Inside the filter basket of a pool robot we need a first stage that holds back leaves on 180 µm polyester mesh and lifts out by hand for rinsing.

Datum: the basket's middle, z = 0 on its inside floor. At the rim, z 144, the basket is 108 x 200 inside, with corners of radius 8; its walls lean in by 1 degree toward the floor. A fine cloth, 0.4 thick, lies on them and needs water over its whole face. The basket's windows are 49 high, centred at z 40 and 92: four columns 39 wide at 45 pitch in each long side, two 38 wide at 44 pitch in each short side.

Water enters through a raised inlet on the floor, 34 x 160 and 20 high, centred 24 ahead of the middle, with a flap that swings up. The lid's lip comes down to z 141. Up to 1 kg of wet debris; pool water; 40,000 a year.

The frame is a four-sided wall without a floor. It stands on the basket's floor round the inlet, leaves the flap free, and lets the debris drop out when it is lifted.

Its wall is 1.6 thick and leans 1 degree like the basket's. It stands 3.5 inside the basket, which leaves about 3 mm in front of the fine cloth, so water can spread over the cloth's face. The windows are the same size and in the same places as the basket's, so the bars of one don't cover the openings of the other.

A flange round the top, 1.6 thick, centres the frame with about 0.3 a side. It offers no grip, and fingers that press outward on the walls can't be relied on to lift it: a light press bows the long walls out by that 0.3, and the flange then rubs on the basket and holds the frame back. So each long wall has two holes of 2.5, 30 apart at z 130, for a loop of 2 mm polyester cord; the slides form them. The cord goes out through one hole and back in through the other, and its ends are knotted together on the inside: the 3.5 behind the wall has room for the cord but not for a knot. Each loop hangs 40 deep inside the frame, above the flap, and takes a finger. A hand that lifts by both loops draws the long walls inward, off the basket. The flange's top is at z 140.8, so the lid holds it down with 0.2 of play.

PP stands pool water, and a hot tool can melt it into the weave to hold the mesh without glue. Four slides in the mould form the windows.

The part in build123d (millimetres):

```python
"""Coarse frame. It carries the coarse mesh and lifts out for rinsing; it stands on the basket's floor, its flange under the lid's lip.
The basket's middle is at x = 94, y = 0, and its inside floor at z = 24; ahead is toward -x."""

from math import atan2, cos, radians, tan
from build123d import *

SEAM = 0.4
Z = Vector(0, 0, 1)
BASKET_X = (38, 150)
BASKET_Y = 102
BASKET_Z = (22, 168)
BASKET_WALL = 2
BASKET_DRAFT = 1
WINDOW_Z = (38, 142)
FRAME_INSET = 5.5
FRAME_WALL = 1.6
FRAME_TOP = BASKET_Z[1] - 3.2
CORD_HOLE = 2.5
CORD_PITCH = 30
CORD_Z = BASKET_Z[0] + BASKET_WALL + 130  # between the mesh and the flange
BASKET_MIDDLE = sum(BASKET_X) / 2


def outline(corners, inset=0.0):
    """A closed wire through corners (u, v) or (u, v, radius), moved inward by inset."""
    points = [Vector(c[0], c[1]) for c in corners]
    sense = 1 if sum(a.cross(b).Z for a, b in zip(points, points[1:] + points[:1])) > 0 else -1
    turns = []
    for k, (p, corner) in enumerate(zip(points, corners)):
        a, b = (p - points[k - 1]).normalized(), (points[(k + 1) % len(points)] - p).normalized()
        p = p + Z.cross(a + b) * (sense * inset / (1 + a.dot(b)))
        bend = atan2(a.cross(b).Z, a.dot(b))
        if len(corner) > 2:
            r = max(corner[2] - inset * (1 if bend * sense > 0 else -1), 0.3)
            run = r * tan(abs(bend) / 2)
            turns.append((p - a * run, p + (b - a).normalized() * (r / cos(bend / 2) - r), p + b * run))
        else:
            turns.append((p,))
    edges = []
    for turn, following in zip(turns, turns[1:] + turns[:1]):
        edges += [Edge.make_three_point_arc(*turn)] if len(turn) > 1 else []
        edges.append(Edge.make_line(turn[-1], following[0]))
    return Wire(edges)


def prism(plane, corners, length, draft=0.0, inset=0.0):
    """An outline drawn out along the plane's normal (against it, if length is negative), narrowing by the draft."""
    start = plane * outline(corners, inset)
    if not draft:
        return Solid.extrude(Face(start), plane.z_dir * length)
    return Solid.make_loft([start, plane.offset(length) * outline(corners, inset + abs(length) * tan(radians(draft)))], ruled=True)


def oblong(u0, u1, v0, v1, r=0):
    return [(u, v, r) if r else (u, v) for u, v in ((u0, v0), (u1, v0), (u1, v1), (u0, v1))]


def centred(u, v, length, width, r=0):
    return oblong(u - length / 2, u + length / 2, v - width / 2, v + width / 2, r)


def level(z):
    return Plane.XY.offset(z)


def flank(y):
    """The plane at y, with x and z as its coordinates; its normal points to -y."""
    return Plane.XZ.offset(-y)


def basket_plan():
    return oblong(*BASKET_X, -BASKET_Y, BASKET_Y, 10)


def basket_body(inset=0.0, z0=BASKET_Z[0], z1=BASKET_Z[1]):
    return prism(level(z1), basket_plan(), z0 - z1, BASKET_DRAFT, inset + basket_lean(z1))


def basket_lean(z):
    return (BASKET_Z[1] - z) * tan(radians(BASKET_DRAFT))


def basket_windows(grow=0.0, inset=0.0):
    """By the side that they are cored from."""
    z0, z1 = WINDOW_Z
    panes = lambda centre, count, pitch: [centred(centre + (k - (count - 1) / 2) * pitch, z, pitch - 6, (z1 - z0) / 2 - 3, 3) for k in range(count) for z in (0.75 * z0 + 0.25 * z1, 0.25 * z0 + 0.75 * z1)]
    depth = 15 + inset
    return {"-X": [prism(Plane.YZ.offset(BASKET_X[0] - 9), c, depth, inset=-grow) for c in panes(0, 4, 45)], "+X": [prism(Plane.YZ.offset(BASKET_X[1] + 9), c, -depth, inset=-grow) for c in panes(0, 4, 45)],
            "-Y": [prism(flank(-BASKET_Y - 9), c, -depth, inset=-grow) for c in panes(BASKET_MIDDLE, 2, 44)], "+Y": [prism(flank(BASKET_Y + 9), c, depth, inset=-grow) for c in panes(BASKET_MIDDLE, 2, 44)]}


foot = BASKET_Z[0] + BASKET_WALL
with BuildPart() as frame:
    add([basket_body(FRAME_INSET, foot, FRAME_TOP), prism(level(FRAME_TOP), basket_plan(), -FRAME_WALL, inset=BASKET_WALL + SEAM)])
    add(basket_body(FRAME_INSET + FRAME_WALL, foot, FRAME_TOP), mode=Mode.SUBTRACT)
    add([pane for panes in basket_windows(inset=FRAME_INSET).values() for pane in panes], mode=Mode.SUBTRACT)
    # Holes through both long walls, for the cord loops that it is lifted by
    add([Solid.make_cylinder(CORD_HOLE / 2, BASKET_X[1] - BASKET_X[0], Plane((BASKET_X[0], s * CORD_PITCH / 2, CORD_Z), z_dir=(1, 0, 0))) for s in (-1, 1)], mode=Mode.SUBTRACT)

result = frame.part
```
